- Two of these, with an idler between them, carry the twist drive across a robot's wrist.
- Datum: shim face on the shaft, distances outward.
- Shaft: seat 14.03 mm from 0 to 18, circlip beyond it, key 5 x 5 x 16 mm.
- Idler: 30 teeth, module 1.5, from 5 to 18, with 45 mm between centres. The two shafts must turn at equal speed.
- Below the gear, four M4 screw heads stand up to 4, on a 48 mm circle.
- The pocket's wall is 28 mm from the shaft's axis.
- 8.6 N m at peak, reversing; 3060 rpm; grease.
- Tooth flanks cannot be finished after hardening.
- 1600 a year.

With 45 mm between centres and module 1.5, the idler's 30 teeth leave 30 for this gear, and both shafts then run at the same speed. The tip circle is 48 mm, 4 mm clear of the pocket's wall.

The teeth pass right over the screw heads. A hub, 26 mm across and 6 mm high, lifts them to start at 6 mm, 2 mm above the heads. They run 12 mm to the end of the seat, inside the idler's width. The hub also lengthens the bore to the full 18 mm of the seat.

Peak load on the teeth is 8.6 / 0.0225 = 380 N, about 60 MPa at the root. The bore is pressed on with 0.03 mm of grip, so the key does not work loose as the torque reverses.

The blank is 16MnCr5, turned and hobbed, then case-hardened for wear and ground in the bore. Teeth are 0.06 mm thin to allow for hardening distortion.

The part in build123d (millimetres):

```python
"""Cross gear. Drawn from its outer face, at the circlip, inward: the hub's end at z = 18 lies on the shim face, the brief's datum."""

import math
from collections import namedtuple
from build123d import *

CENTRE = (0, 0)
PITCH = {3: 0.5, 4: 0.7, 5: 0.8, 6: 1, 8: 1.25, 10: 1.5, 12: 1.75, 16: 2, 20: 2.5}
CLEAR = {3: 3.4, 4: 4.5, 5: 5.5, 6: 6.6, 8: 9, 10: 11, 12: 13.5, 16: 17.5, 20: 22}
Holes = namedtuple("Holes", "way level spots d depth kind through sink spot pitch", defaults=("drill", True, None, None, None))
Seat = namedtuple("Seat", "way level centre d height inner lead", defaults=(0, 0))
Groove = namedtuple("Groove", "way level bore centre", defaults=(CENTRE,))
CORD, GROOVE, GROOVE_W = 2, 1.6, 3
Recess = namedtuple("Recess", "way level centre d width")


def point(way, level, at=CENTRE):
    u, v = at
    return Vector({"X": (level, u, v), "Y": (u, level, v), "Z": (u, v, level)}[way[-1]])


def sign(way):
    return -1 if way[0] == "-" else 1


def toward(way):
    return point(way, sign(way))


def face_at(way, level, at=CENTRE, turn=0):
    """The place of a part whose own z points that way."""
    return Plane(point(way, level, at), x_dir=point(way, 0, polar(1, turn)), z_dir=toward(way)).location


def polar(r, angle, centre=CENTRE):
    return (centre[0] + r * math.cos(math.radians(angle)), centre[1] + r * math.sin(math.radians(angle)))


def circle_of(d, count, start=0, centre=CENTRE):
    return [polar(d / 2, start + k * 360 / count, centre) for k in range(count)]


def oblong(u0, u1, v0, v1, r=0):
    return [(u0, v0, r), (u1, v0, r), (u1, v1, r), (u0, v1, r)]


def outline(corners, way="Z", level=0):
    """A flat face through corners (u, v) or (u, v, radius)."""
    at = [point(way, level, c[:2]) for c in corners]
    stops = []
    for k, c in enumerate(corners):
        a, b = (at[k - 1] - at[k]).normalized(), (at[(k + 1) % len(at)] - at[k]).normalized()
        r, half = c[2] if len(c) > 2 else 0, math.radians(a.get_angle(b)) / 2
        stops.append([at[k] + a * (r / math.tan(half)), at[k] + (a + b).normalized() * (r / math.sin(half) - r), at[k] + b * (r / math.tan(half))] if r else [at[k]])
    edges = []
    for here, there in zip(stops, stops[1:] + stops[:1]):
        if len(here) == 3:
            edges.append(Edge.make_three_point_arc(*here))
        if (here[-1] - there[0]).length > 1e-6:
            edges.append(Edge.make_line(here[-1], there[0]))
    return Face(Wire(edges))


def inset(corners, by):
    """The same outline, drawn in all round."""
    at = [Vector(*c[:2]) for c in corners]
    hand = math.copysign(1, sum(a.cross(b).Z for a, b in zip(at, at[1:] + at[:1])))
    out = []
    for k, c in enumerate(corners):
        a, b = (at[k] - at[k - 1]).normalized(), (at[(k + 1) % len(at)] - at[k]).normalized()
        p = at[k] + Vector(-a.Y - b.Y, a.X + b.X) * (hand * by / (1 + a.dot(b)))
        out.append((p.X, p.Y, max(c[2] - by * hand * math.copysign(1, a.cross(b).Z), 0.5) if len(c) > 2 and c[2] else 0))
    return out


def slab(corners, way, start, end, draft=0, edge=0):
    """An outline drawn out from one level to another, narrowing by its draft, with the far edge rounded."""
    with BuildPart() as p:
        if draft:
            loft([outline(corners, way, start), outline(inset(corners, abs(end - start) * math.tan(math.radians(draft))), way, end)], ruled=True)
        else:
            extrude(outline(corners, way, start), abs(end - start), dir=point(way, end - start).normalized())
        if edge:
            fillet(p.edges().group_by(Axis((0, 0, 0), point(way, end - start)))[-1], edge)
    return p.part


def turned(profile, way="Z", centre=CENTRE):
    """A profile of (radius, level) or (radius, level, corner radius), turned about an axis."""
    across = {"X": "Z", "Y": "Z", "Z": "Y"}[way[-1]]
    corners = [((h, centre[0] + r) if way[-1] == "X" else (centre[0] + r, h)) + tuple(rest) for r, h, *rest in profile]
    with BuildPart() as p:
        revolve(outline(corners, across, centre[1]), Axis(point(way, 0, centre), point(way, 1)))
    return p.part


def rod(d, way, start, end, centre=CENTRE, bore=0):
    return turned([(bore / 2, start), (d / 2, start), (d / 2, end), (bore / 2, end)], way, centre)


def clear_for(way, level, spots, screw, depth, **more):
    return Holes(way, level, spots, CLEAR[screw], depth, **more)


def tap_drill(h):
    return round(h.d - (h.pitch or PITCH[h.d]) + 0.01, 1)


def drilled_depth(h):
    """How deep the drill's full diameter goes."""
    return h.depth + (0 if h.through or h.kind == "drill" else 3 * (h.pitch or PITCH[h.d]) if h.kind == "tap" else 2)


def cutters(features):
    """What holes, seats and grooves take away."""
    out = []
    for f in features:
        if isinstance(f, Groove):
            out.append(rod(f.bore + CORD + GROOVE_W, f.way, f.level, f.level - sign(f.way) * GROOVE, f.centre, f.bore + CORD - GROOVE_W))
            continue
        if isinstance(f, Recess):
            out.append(rod(f.d, f.way, f.level, f.level + sign(f.way) * f.width, f.centre))
            continue
        if isinstance(f, Seat):
            r = f.d / 2
            mouth = [(r, f.height - f.lead), (r + f.lead, f.height)] if f.lead else [(r, f.height)]
            out.append(turned([(0, 0), (r, 0), *mouth, (0, f.height)]).moved(face_at(f.way, f.level, f.centre)))
            continue
        r, top = f.d / 2, f.spot[1] if f.spot else 0
        profile = [(0, top)] + ([(f.spot[0] / 2, top), (f.spot[0] / 2, 0)] if f.spot else [])
        profile += [(f.sink[0] / 2, 0), (f.sink[0] / 2, -f.sink[1]), (r, -f.sink[1])] if f.sink else [(r, 0)]
        profile.append((r, -f.depth))
        core = {"drill": r, "tap": f.kind == "tap" and tap_drill(f) / 2, "ream": r - (0.1 if f.d <= 13 else 0.25)}[f.kind]
        if not f.through and f.kind != "drill":
            profile += [(core, -f.depth), (core, -drilled_depth(f))]
        profile.append((0, -drilled_depth(f) - (0 if f.through else core / math.tan(math.radians(59)))))
        one = turned(profile)
        out += [one.moved(face_at(f.way, f.level, s)) for s in f.spots]
    return out


def cut(*solids):
    add(list(solids), mode=Mode.SUBTRACT)


def machine(*features):
    for f in features:
        cut(*cutters([f]))


Key = namedtuple("Key", "width height sunk hub")  # sunk and hub: the depths in shaft and hub
KEYS = {14: Key(5, 5, 3, 2.3), 19: Key(6, 6, 3.5, 2.8), 24: Key(8, 7, 4, 3.3), 35: Key(10, 8, 5, 3.3)}  # DIN 6885-1, by shaft
LOW_KEY = Key(6, 4, 2.5, 1.8)  # DIN 6885-3, for the hollow bend shaft
Motor = namedtuple("Motor", "side pilot circle screw flange barrel stack brake cap cap_d shaft shaft_l key rotor_d rotor_l end_screw ring")
BIG = Motor(180, 114.3, 200, 12, 18, 172, 128, 190, 226, 78, 35, 79, KEYS[35], 104, 88, 8, 120)
SMALL = Motor(90, 80, 100, 6, 9, 88, 96, 138, 168, 62, 19, 40, KEYS[19], 46, 66, 6, 82)
S_MODULE, S_PINION, S_WHEEL = 2, 40, 112
W_MODULE, W_PINION, W_WHEEL, T_TEETH = 1.5, 35, 57, 30
BACKLASH = 0.06
SLIP = 0.02
PRESS = 0.02
Ring = namedtuple("Ring", "bore d width")
BEARINGS = {"6901": Ring(12, 24, 6), "6902": Ring(15, 28, 7), "6002": Ring(15, 32, 9), "6807": Ring(35, 47, 7), "6808": Ring(40, 52, 7)}
IDLER_BEARING, TWIST_BEARING, CROSS_BEARING, BEND_BEARING, WRIST_BEARING = BEARINGS.values()
Clip = namedtuple("Clip", "groove width edge sold_as")  # its groove, across and wide, and its free edge, across
CLIPS = {"Idler circlip": Clip(11.5, 1.1, 16, "circlip DIN 471 12 x 1"), "Small circlip": Clip(13.4, 1.1, 18, "circlip DIN 471 14 x 1"), "Large circlip": Clip(34, 1.6, 38.6, "circlip without lugs SW 35 x 1.5"),
         "Twist bore circlip": Clip(28.8, 1.3, 25.3, "circlip without lugs SB 28 x 1.2"), "Bend bore circlip": Clip(48.2, 1.6, 43.6, "circlip without lugs SB 47 x 1.5"),
         "Wrist bore circlip": Clip(53.2, 1.6, 48.6, "circlip without lugs SB 52 x 1.5")}
S_MOTOR_Z = 435
W_MOTOR_X = 62


def keyway(d, key, start, end):
    return slab(oblong(0, d / 2 + key.hub, -key.width / 2, key.width / 2), "Z", start, end)


CENTRE_BORE = 88
CENTRE_BOLTS = circle_of(102, 6)
WHEEL_W, WHEEL_X = 12, dict(R=136, B=112, T=94)  # the rear faces of the three wheels
ROLL_BORE, ROLL_BOLTS = 56, circle_of(67, 6)
End = namedtuple("End", "d grip start end clip key bearing")
THIN_END = End(14, 0.03, 3, 21, CLIPS["Small circlip"], (KEYS[14], 4, 20), TWIST_BEARING)
THICK_END = End(35, -SLIP, 4, 35, CLIPS["Large circlip"], (LOW_KEY, 20, 34), BEND_BEARING)
Gear = namedtuple("Gear", "module teeth start end outside inside key holes", defaults=(None, None))


def tip(module, teeth):
    return module * (teeth + 2) / 2


def bore_of(d, start, end):
    return [(d / 2 + 0.5, start), (d / 2, start + 0.5), (d / 2, end - 0.5), (d / 2 + 0.5, end)]


def wrist_pinion(axis):
    length, r = WHEEL_X[axis] + WHEEL_W + 1 - W_MOTOR_X - 6, tip(W_MODULE, W_PINION)
    return Gear(W_MODULE, W_PINION, 0, WHEEL_W + 2, [(r, 0), (r, WHEEL_W + 2), (16, WHEEL_W + 2), (16, length)], bore_of(SMALL.shaft, 0, length), (SMALL.shaft, SMALL.key))


WHEEL_R, SPUR_R, PINION_R, CENTRE_R = tip(W_MODULE, W_WHEEL), tip(W_MODULE, T_TEETH), tip(S_MODULE, S_PINION), tip(S_MODULE, S_WHEEL)
IDLER_SEAT = (IDLER_BEARING.d - 0.75 * PRESS) / 2
S_PINION_Z, S_PINION_SINK, BEND_HUB, TWIST_HUB = 316, 14, 45, 26
S_PINION_L = S_MOTOR_Z - 6 - S_PINION_Z
GEARS = {
    "Centre gear": Gear(S_MODULE, S_WHEEL, 0, 20, [(CENTRE_R, 0), (CENTRE_R, 20)], bore_of(CENTRE_BORE, 0, 20), holes=clear_for("+Z", 20, CENTRE_BOLTS, 6, 20)),
    "Turn pinion": Gear(S_MODULE, S_PINION, 0, 24, [(PINION_R, 0), (PINION_R, 24), (27, 24), (27, S_PINION_L)], [(24, 0), (24, S_PINION_SINK), *bore_of(BIG.shaft, S_PINION_SINK, S_PINION_L)], (BIG.shaft, BIG.key)),
    "Roll pinion": wrist_pinion("R"), "Bend pinion": wrist_pinion("B"), "Twist pinion": wrist_pinion("T"),
    "Roll wheel": Gear(W_MODULE, W_WHEEL, 0, WHEEL_W, [(WHEEL_R, 0), (WHEEL_R, WHEEL_W)], bore_of(ROLL_BORE, 0, WHEEL_W), holes=clear_for("-Z", 0, ROLL_BOLTS, 4, WHEEL_W)),
    "Bend wheel": Gear(W_MODULE, W_WHEEL, 0, WHEEL_W, [(WHEEL_R, 0), (WHEEL_R, WHEEL_W), (BEND_HUB / 2, WHEEL_W), (BEND_HUB / 2, 31)], bore_of(THICK_END.d, 0, 31), (THICK_END.d, LOW_KEY)),
    "Twist wheel": Gear(W_MODULE, W_WHEEL, 0, WHEEL_W, [(WHEEL_R, 0), (WHEEL_R, WHEEL_W), (TWIST_HUB / 2, WHEEL_W), (TWIST_HUB / 2, 23)], [(12, 0), (12, 5), *bore_of(THIN_END.d, 5, 23)], (THIN_END.d, KEYS[THIN_END.d])),
    "Cross gear": Gear(W_MODULE, T_TEETH, 0, 12, [(SPUR_R, 0), (SPUR_R, 12), (TWIST_HUB / 2, 12), (TWIST_HUB / 2, 18)], bore_of(THIN_END.d, 0, 18), (THIN_END.d, KEYS[THIN_END.d])),
    "Idler gear": Gear(W_MODULE, T_TEETH, 0, 13, [(SPUR_R, 0), (SPUR_R, 13)], [(12.5, 0), (IDLER_SEAT, 0.5), (IDLER_SEAT, 12), (10.5, 12), (10.5, 13)])}


def half_tooth(module, teeth, r):
    """Half the angle that an involute tooth takes at this radius."""
    involute, base = lambda a: math.tan(a) - a, module * teeth / 2 * math.cos(math.radians(20))
    return math.degrees((math.pi * module / 2 - BACKLASH) / (module * teeth) + involute(math.radians(20)) - involute(math.acos(min(base / r, 1))))


name = "Cross gear"

g = GEARS[name]
radii = [g.module * (g.teeth / 2 + rise) for rise in (-1.25, 0, 1.1)]
left, right = ([Vector(*polar(r, side * (180 / g.teeth - half_tooth(g.module, g.teeth, r)) + 180 / g.teeth), g.start) for r in radii] for side in (1, -1))
gap = Solid.extrude(Face(Wire([Edge.make_three_point_arc(*left), Edge.make_line(left[2], right[2]), Edge.make_three_point_arc(*right[::-1]), Edge.make_line(right[0], left[0])])), (0, 0, g.end - g.start))
with BuildPart() as p:
    add(turned([*g.outside, *g.inside[::-1]]))
    if g.key:
        cut(keyway(*g.key, 0, g.outside[-1][1]))
    if g.holes:
        machine(g.holes)
    with PolarLocations(0, g.teeth):
        cut(gap)

result = p.part
```
